- The rigid body of the upper grip of hand snips. Datum: blade pivot axis, x rearward, y outward, z across.
- It goes over a steel channel from behind and must stay on without loose fasteners. The channel is 17.6 mm wide at x = 60 and narrows 1° a side. Its back runs from (96, 19.8) toward (200, 11.9); it ends near x = 184.
- Two barbs, 0.7 mm high, stand on the channel's inner edges at x = 170.5 to 175.5.
- Keep clear: a lock pin at (69.5, 11.5) with 7.4 mm heads out to z = ±9.9; a 6 mm thumb piece and a 3 mm hook swinging on it.
- A soft skin, at least 1.25 mm thick, covers the back and sides.
- The tail hangs on 3 mm wire.
- Palm load: 378 N at x = 152.
- 200,000 a year.

Polypropylene flexes enough to snap over barbs and takes a soft second shot, so I injection-mould the core in it.

The pocket follows the channel's taper, which lets one long side core draw out to the front. Three crush ribs, one on each side and one along the back, start at x = 100 and bite 0.3 mm, so the grip sits tight on a channel that comes out slightly narrow. Between the ribs the pocket's sides and back stand 0.15 mm clear, so a channel that is 0.1 mm too wide a side still goes home. Walls drawn to the channel's own size would wedge it on the 1° taper 5.7 mm early, with the barbs short of their window. The clearance leaves the back about 0.6 mm thick at its thinnest, near x = 95; that patch is only a few millimetres across, fills from the thicker wall round it and has the steel close behind. The barbs snap into a window cut through one side.

Troughs open to the front let the pin heads, thumb piece and hook pass as the grip slides on.

The outside is up to 24 mm thick and recessed at least 1.25 mm for the skin, deeper under the palm. The recess ends in a step, so the skin has no feathered edge.

At the tail the body thins to a 9 mm loop with a slanted slot, 10.5 × 4 mm, for the wire.

CAD program (CadQuery, mm):

```python
"""Upper grip core."""

import math
import cadquery as cq


def tan(degrees):
    return math.tan(math.radians(degrees))


PIVOT_X = 21.5
LOCK_PIN = (69.5, 11.5)
BLADE_T = 8
TANG_BOTTOM = -BLADE_T / 2
BOSS_TOP = 6
SHEET = 1.8
BEND_R = 1.5 * SHEET
EAR_PLAY, EYE_PLAY = 0.2, 0.3  # at the channel's front end, its nose: between the walls of the two handles; on each side of the blade's tail
NOSE_GAP = BOSS_TOP - TANG_BOTTOM + 2 * EYE_PLAY  # inside the nose
STAGGER = (SHEET + EAR_PLAY) / 2  # each handle's nose lies this far off z = 0, so that the walls of the two interleave
NOSE_TOP, NOSE_BOTTOM = STAGGER + NOSE_GAP / 2 + SHEET, STAGGER - NOSE_GAP / 2 - SHEET
NOSE_R, NOSE_FROM, NOSE_ARC = 8, 113.5, 170.5
WEB_X = 46
NOTCH = (WEB_X, 18.8, 2.5)
STEP_X, STEP_RUN, STEP_R = 55, 5, 4
CHANNEL_HALF, CHANNEL_TAPER = 8.8, 1  # behind the step
LOCK_HALF = CHANNEL_HALF - (LOCK_PIN[0] - STEP_X - STEP_RUN) * tan(CHANNEL_TAPER)
FORM_X = (8, 200)  # the channel before it is trimmed
UPPER_SPINE = [(FORM_X[0], 20.2), (63, 24.3, 10), (80, 23, 20), (96, 19.8, 20), (FORM_X[1], 11.9)]
UPPER_RIM = [(76, 5.5, 60), (98, 8.4, 60), (116, 9.7, 60), (179.5, 6.2, 1), (186.5, 18)]  # under the grip
SLOT_W = 7.6
BARB_X = 170.5
BARB_L = 5
RIVET_HEAD_D = 7.4
RIVET_HEAD_H = 1.3
HOOK_T = 3
SKIN = 1.25
UPPER_ROWS = [
    (61, -1.5, 27.2, 12, 0.95, 0), (72, 0.6, 27.4, 12, 0.95, 0.2), (80, 2.5, 27.4, 12, 0.95, 0.6), (85.5, 3.6, 27.3, 11.8, 0.9, 1),
    (90, 4.4, 24.5, 11.7, 0.85, 0.3), (96, 5.2, 22.3, 11.4, 0.8, 0), (110, 6.8, 22.2, 11.1, 0.75, 0.4), (124, 7.4, 22.2, 10.9, 0.72, 1),
    (140, 6.8, 21.5, 10.6, 0.72, 1.2), (160, 4.9, 19.9, 10.2, 0.72, 1.2), (174, 2.9, 18.8, 9.8, 0.72, 1.2), (181, 1.9, 19.5, 9.4, 0.75, 2.2),
    (187, 1.7, 21.2, 8.8, 0.8, 3.2), (190, 3.2, 20.3, 8, 0.8, 2), (193.8, 8.4, 16.5, 6.2, 0.8, 0), (195, 10.5, 14.1, 2.5, 0.8, 0)]
UPPER_MOUTH = [(63.2, 30), (65.3, 18.5, 0.8), (62.3, 17, 0.8), (66.3, 4, 6), (74, -1.5)]
UPPER_PATCH = [(66.3, 30), (69.2, 20.2, 1), (78.3, 19.9, 2), (88.6, 11, 1), (108, 13.3, 200), (132, 13.9, 200), (158, 11.8, 200), (180.3, 9.1, 2), (190.5, 24), (190.5, 30)]
UPPER_PULL = -3.75
HANGER, HANGER_L, HANGER_W, HANGER_SLANT, HANGER_FLARE = (187.8, 11.3), 10.5, 4, 60, 5
LOOP, LOOP_T = [(185.2, 7.6), (194, 3.2), (200, 3.2), (200, 22), (192.6, 22)], 9  # behind the slot the grip steps down to a thinner loop
TROUGHS = [  # open to the upper grip's mouth: end x, y, height, width
    (80, 26, 9, SLOT_W + 0.4),  # for the thumb slide
    (77.5, 2, 10, HOOK_T + 2),  # for the hook
    (74, LOCK_PIN[1], RIVET_HEAD_D + 1, 2 * (LOCK_HALF + RIVET_HEAD_H + 0.3))]  # for the hook pin's heads
WINDOW_H, WINDOW_LAP, WINDOW_PLAY = 1.7, 0.2, 0.3  # round the barbs
UPPER_FAR = -1
CRUSH_X, CRUSH_R, CRUSH_H = 100, 0.8, 0.3  # three ribs in each pocket make the press fit; drawn as moulded, this far into the handle
WALL_PLAY = 0.15  # between the ribs the pocket's sides and back stand this clear of the handle
UPPER_CRUSH_Y = 13


def height(corners, x):
    """The y at x of the line through corners."""
    (x0, y0, *_), (x1, y1, *_) = next(pair for pair in zip(corners, corners[1:]) if x <= pair[1][0])
    return y0 + (y1 - y0) * (x - x0) / (x1 - x0)


def shape(corners):
    """A closed outline through corners, rounded where they have a radius."""
    return round_off(cq.Wire.makePolygon([cq.Vector(*c[:2]) for c in corners], close=True), corners)


def round_off(outline, corners):
    face = cq.Face.makeFromWires(outline)
    for x, y, *radius in corners:
        if radius:
            corner = min(face.Vertices(), key=lambda v: (v.Center() - cq.Vector(x, y, 0)).Length)
            face = face.fillet2D(radius[0], [corner])
    return face.outerWire()


def slab(outline, half, plane="XY"):
    """An outline drawn on plane, extruded by half to either side of it."""
    base = cq.Workplane(plane).workplane(offset=-half)
    return base.newObject([outline.moved(base.plane.location)]).toPending().extrude(2 * half)


def half_width(x):
    return CHANNEL_HALF - (x - STEP_X - STEP_RUN) * tan(CHANNEL_TAPER)


def channel(spine, play):
    """The solid that a handle's outside encloses, with play added at its back and sides."""
    start, end = FORM_X
    eased = lambda corners, way: [(x, y + way * play, *radius) for x, y, *radius in corners]
    wall = lambda nose, side: eased([(start, nose), (STEP_X, nose, STEP_R), (STEP_X + STEP_RUN, side * CHANNEL_HALF, STEP_R), (end, side * half_width(end))], side)
    profile = shape([*eased(spine, 1), (end, -15), (start, -15)])
    plan = shape(wall(NOSE_TOP, 1) + wall(NOSE_BOTTOM, -1)[::-1])
    return (
        slab(profile, 10)
        .intersect(slab(plan, 30, "XZ"))
        .edges()
        .filter(lambda e: e.Center().y > 10 and abs(e.tangentAt(0.5).x) > 0.5)
        .fillet(BEND_R + SHEET)
    )


def handle_outline(rim):
    angles = [math.radians(NOSE_FROM + NOSE_ARC * t) for t in (0, 0.5, 1)]
    nose = [(PIVOT_X + NOSE_R * math.cos(a), NOSE_R * math.sin(a)) for a in angles]
    outline = (
        cq.Workplane("XY")
        .moveTo(*nose[0])
        .threePointArc(nose[1], nose[2])
        .polyline([*[c[:2] for c in rim], (rim[-1][0], 30), (WEB_X, 30), NOTCH[:2]], includeCurrent=True)
        .close()
    )
    return round_off(outline.val(), [*rim, NOTCH])


def even(rows, count=70):
    """Rows at even steps along the outline, on curves that pass through the given rows and never overshoot them."""
    steps = [math.hypot(b[0] - a[0], max(abs(b[i] - a[i]) for i in (1, 2, 3))) for a, b in zip(rows, rows[1:])]
    rates = [[(v - u) / h for u, v in zip(a, b)] for a, b, h in zip(rows, rows[1:], steps)]
    slopes = [rates[0], *([2 * p * q / (p + q) if p * q > 0 else 0 for p, q in zip(a, b)] for a, b in zip(rates, rates[1:])), rates[-1]]
    for i in range(count):
        s, k = i * sum(steps) / (count - 1), 0
        while k < len(steps) - 1 and s > steps[k]:
            s, k = s - steps[k], k + 1
        t, h = s / steps[k], steps[k]
        yield [(1 + 2 * t) * (1 - t) ** 2 * a + t * (1 - t) ** 2 * h * p + t * t * (3 - 2 * t) * b + t * t * (t - 1) * h * q
               for a, b, p, q in zip(rows[k], rows[k + 1], slopes[k], slopes[k + 1])]


def grip_body(rows, inset=0, cushioned=False):
    """A grip's lofted form, or what lies inset within it. The parting is z = 0."""
    sections = []
    for x, inner, outer, half, full, cushion in even(rows):
        crest = inner + 0.4 * (outer - cushion - inner)
        inner, outer, half = inner + inset, outer - inset - cushion * cushioned, half - inset
        quarters = [[(x, y, 0), (x, y + (crest - y) * 0.05, z * k), (x, crest + (y - crest) * k, z), (x, crest, z)] for z in (half, -half) for y, k in ((inner, 0.92), (outer, full))]
        sections.append(cq.Wire.assembleEdges([cq.Edge.makeBezier([cq.Vector(*p) for p in q]) for q in quarters]))
    return cq.Workplane(obj=cq.Solid.makeLoft(sections))


def ahead_of(mouth):
    return shape([*mouth, (WEB_X, mouth[-1][1] - 10), (WEB_X, mouth[0][1] + 3)])


def pocket(spine, rim, rib_y, pull):
    """The room for the handle, less a crush rib along each side and one along the back."""
    end, sunk = FORM_X[1], CRUSH_R - CRUSH_H
    sides = [[(x, rib_y + (x - CRUSH_X) * tan(pull), side * (half_width(x) + sunk)) for x in (CRUSH_X, end)] for side in (1, -1)]
    back = [(x, height(spine, x) + sunk, 0) for x in (CRUSH_X, end)]
    room = channel(spine, WALL_PLAY).intersect(slab(handle_outline(rim), 10))
    for first, last in (*sides, back):
        rib = cq.Vector(*last) - cq.Vector(*first)
        room = room.cut(cq.Workplane(obj=cq.Solid.makeCylinder(CRUSH_R, rib.Length, cq.Vector(*first), rib)))
    return room


def upper_room():
    """All that the side core keeps free: pocket, mouth and troughs."""
    room = pocket(UPPER_SPINE, UPPER_RIM, UPPER_CRUSH_Y, UPPER_PULL).union(slab(ahead_of(UPPER_MOUTH), 14))
    pull = math.radians(UPPER_PULL)
    for end, y, high, wide in TROUGHS:
        length = end - STEP_X - STEP_RUN
        floor, mouth = (
            cq.Sketch().rect(wide + 2 * flare, high + 2 * flare).vertices().fillet(0.8 + flare)
            for flare in (0, length * tan(1))
        )
        plane = cq.Plane(origin=(end, y, 0), xDir=(0, 0, 1), normal=(-math.cos(pull), -math.sin(pull), 0))
        trough = cq.Workplane(plane).placeSketch(floor, mouth.moved(cq.Location((0, 0, length)))).loft()
        room = room.union(trough)
    return room


def skin_zone(rows, patch):
    """What lies within the skin's outline and outside the core."""
    return slab(shape(patch), 13).cut(grip_body(rows, SKIN, cushioned=True))


def hanger_slot():
    flare = 12 * tan(HANGER_FLARE)
    slot = (
        cq.Workplane("XY")
        .slot2D(HANGER_L, HANGER_W)
        .workplane(offset=12)
        .slot2D(HANGER_L + 2 * flare, HANGER_W + 2 * flare)
        .loft()
        .rotate((0, 0, 0), (0, 0, 1), HANGER_SLANT)
        .translate((*HANGER, 0))
    )
    inner = shape(LOOP)
    outer = inner.offset2D(6 * tan(HANGER_FLARE), "intersection")[0]
    step = cq.Solid.makeLoft([inner, outer.moved(cq.Location((0, 0, 6)))], True)
    return slot.union(cq.Workplane(obj=step).translate((0, 0, LOOP_T / 2))).mirror("XY", union=True)


def window(rim, far):
    """The barbs' seat: a slot across the pocket's floor, open to the grip's far side."""
    x = BARB_X + BARB_L / 2
    length, flare = BARB_L + 2 * WINDOW_PLAY, 18 * tan(0.5)
    return (
        cq.Workplane("XY", origin=(x, height(rim, x) + WINDOW_LAP - WINDOW_H / 2, -far * (half_width(x) + WINDOW_PLAY)))
        .rect(length, WINDOW_H)
        .workplane(offset=18 * far)
        .rect(length + 2 * flare, WINDOW_H + 2 * flare)
        .loft()
    )


core = grip_body(UPPER_ROWS)
for cut in (skin_zone(UPPER_ROWS, UPPER_PATCH), upper_room(), hanger_slot(), window(UPPER_RIM, UPPER_FAR)):
    core = core.cut(cut)

result = core
```
